- The round top of a side table that tips upright for storage.
- Datum: centre of the underside; y toward the catch.
- It must hold a 450 × 350 mm tray wholly on its flat.
- Stored, it stands in an alcove 750 mm wide.
- Two stiff bearers, 594 mm long and 26 mm wide, run along y at x = ±114.5. Their 5 mm screws, at y = 260, 107, −36, −232 and −262, enter the top by up to 14.5 mm. All but those at −36 can slide along y by 1%.
- A catch has 4 mm screws at (±33, 113) and (0, 170), entering 13.5 mm.
- Loads: 147 N in the middle, 40 N at the rim.
- Mass at most 4.5 kg.
- Heated rooms, dry in winter and damp in summer.
- One needed per table, 120 a year.

The tray's diagonal is 570 mm, so a 650 mm disc holds it with room to spare and still enters the alcove. It is mahogany: four boards edge-glued while square, then flattened, cut round and drilled on a router.

The grain runs along x. The bearers cross it and keep the panel from cupping, while their sliding screws let it swell.

The thickness is 18 mm. Pilot holes 15 mm deep take every screw and leave 3 mm of wood under the show face. At 600 kg/m³ the disc weighs about 3.6 kg; at 24 mm it would weigh 4.8 kg and miss the limit.

A roundover cutter shapes the edge, 8 mm above and 3 mm below. That leaves a flat of 634 mm for the tray.

The part in FreeCAD (millimetres):

```python
"""Top, drawn upside down. The origin is the middle of its underside, which faces +z; the show face is at z = -18."""

import FreeCAD as App
import Part
from FreeCAD import Vector

PILOT = 0.7  # pilot hole over screw diameter
TOP_D = 650
TOP_T = 18
TOP_ROUND_UNDER = 3
TOP_ROUND_OVER = 8
PILOT_DEPTH = 15
BEARER_GAP, BEARER_W = 203, 26
BEARER_X = (BEARER_GAP + BEARER_W) / 2
BEARER_SCREW_D = 5
SHORT, MIDDLE, LONG = 30, 35, 40  # screw lengths
BEARER_SCREWS = {260: SHORT, 107: MIDDLE, -36: LONG, -232: SHORT, -262: SHORT}
CATCH_Y = 113
LUGS = [(-33, 0), (33, 0), (0, 57)]
CATCH_SCREW_D = 4
TOP_PILOTS = [*((side * BEARER_X, y, BEARER_SCREW_D) for side in (-1, 1) for y in BEARER_SCREWS),
              *((x, CATCH_Y + y, CATCH_SCREW_D) for x, y in LUGS)]

top = Part.makeCylinder(TOP_D / 2, TOP_T, Vector(0, 0, -TOP_T))
top = top.makeFillet(TOP_ROUND_OVER, [e for e in top.Edges if e.BoundBox.ZMax < -TOP_T + 1])
top = top.makeFillet(TOP_ROUND_UNDER, [e for e in top.Edges if e.BoundBox.ZMin > -1])
for x, y, d in TOP_PILOTS:
    top = top.cut(Part.makeCylinder(PILOT * d / 2, PILOT_DEPTH, Vector(x, y, -PILOT_DEPTH)))

result = top
Part.show(result)
```
